Two of these join the front and rear bodies of a spraying quadcopter, so plan for 4,000 a year. Datum: middle of the beam, y along it, x away from the craft's centre, z up.

The bodies have sockets for a section 35 mm wide and 65 mm high. They grip the beam from y = ±60 to its ends at ±120. Their roofs end at y = ±88; from there out the beam's top stays open until a deck cover is screwed on. At each end an M5 bolt passes upright at x = -4.5, y = ±71, and an M5 screw comes from below at x = 4.5, y = ±110.

A battery plug sits on top, held by four M3 screws at (±11.5, ±35). Its two thick leads drop into the beam at the middle and leave through the inner side, in a grommet for a 24 x 20 mm hole at y = 105 or -105, z = 15.7. A battery pocket hangs from two M4 screws at (8.5, ±12).

Bending reaches 179 N m about x. Expect pesticide mist.

The beam is a bending member and a cable duct at once, which calls for a box. I extrude it in 6061-T6, saw it to 240 mm, drill and slot it from three sides, then anodise and paint it against the spray.

The bending is upright, so the metal goes into the 5 mm top and bottom flanges, and the sides are only 2 mm. The flanges also give the M5 screws one diameter of thread without nuts.

A 62 x 16 mm slot in the top lets the leads in. With that slot and a pocket screw's hole taken off, the section modulus is about 7,550 mm³, so 179 N m gives 24 MPa. Near each end a 26 x 20 mm hatch in the top lets a finger steer the leads into the side hole.

Both ends have the same holes, so one beam turned half round serves either side. The through bolts' upper holes are 8.1 mm, to take spacers that keep the box from being crushed.

CAD program (CadQuery, mm):

```python
"""Beam."""

import cadquery as cq

M3, M4, M5 = 3, 4, 5
CLEARANCE = {M3: 3.4, M4: 4.5, M5: 5.5}
SPACER_HOLE = 8.1
BEAM_BOLT = (181, 71)
BEAM_SCREW = (190, 110)  # holds the beam's end on the socket's floor
LEAD_NOTCH_Y, LEAD_Z = 105, 13.2  # battery leads out of the beam
BEAM_W, BEAM_H, BEAM_LENGTH, BEAM_R = 35, 65, 240, 2
BEAM_X, BEAM_Z = 185.5, -2.5
BEAM_WEB, BEAM_FLANGE = 2, 5
BEAM_TOP_SLOT, BEAM_SIDE_SLOT = (62, 16), (24, 20)  # ways of the battery leads
CAGE_SCREW = (11.5, 35)
LEDGE_SCREW = (194, 12)
QUARTERS = ((1, 1), (-1, 1), (-1, -1), (1, -1))


def both_sides(half):
    """The points of the +x half, and back along their mirror images."""
    return [*half, *[(-x, y) for x, y in reversed(half) if x]]


def four_corners(x, y):
    return [(sx * x, sy * y) for sx, sy in QUARTERS]


BEAM_TAPS = {M3: four_corners(*CAGE_SCREW)} | {size: [(x - BEAM_X, y), (x - BEAM_X, -y)] for size, (x, y) in ((M4, LEDGE_SCREW), (M5, BEAM_SCREW))}
BEAM_BOLTS = [(BEAM_BOLT[0] - BEAM_X, sy * BEAM_BOLT[1]) for sy in (1, -1)]
BEAM_SIDE_SLOTS = both_sides([(LEAD_NOTCH_Y, LEAD_Z - BEAM_Z)])
BEAM_HATCHES, BEAM_HATCH = [(0, sy * (LEAD_NOTCH_Y - 3)) for sy in (1, -1)], (26, 20)  # under the deck: a lead is steered into its grommet through them


def rounded_bar(width, height, radius):
    return cq.Workplane("XY").box(width, BEAM_LENGTH, height).edges("|Y").fillet(radius)


def drill(points, diameter, depth):
    return cq.Workplane("XY").pushPoints(points).circle(diameter / 2).extrude(depth)


beam = rounded_bar(BEAM_W, BEAM_H, BEAM_R).cut(
    rounded_bar(BEAM_W - 2 * BEAM_WEB, BEAM_H - 2 * BEAM_FLANGE, BEAM_R / 2)
)

beam = beam.cut(drill(BEAM_BOLTS, CLEARANCE[M5], -BEAM_H)).cut(drill(BEAM_BOLTS, SPACER_HOLE, BEAM_H))
for thread, depth in ((M3, BEAM_H), (M4, -BEAM_H), (M5, -BEAM_H)):
    beam = beam.cut(drill(BEAM_TAPS[thread], thread, depth))

beam = beam.cut(cq.Workplane("XY").slot2D(*BEAM_TOP_SLOT, angle=90).extrude(BEAM_H))
beam = beam.cut(cq.Workplane("XY").pushPoints(BEAM_HATCHES).slot2D(*BEAM_HATCH, angle=90).extrude(BEAM_H))
beam = beam.cut(cq.Workplane("YZ").pushPoints(BEAM_SIDE_SLOTS).slot2D(*BEAM_SIDE_SLOT).extrude(-BEAM_W))

result = beam
```
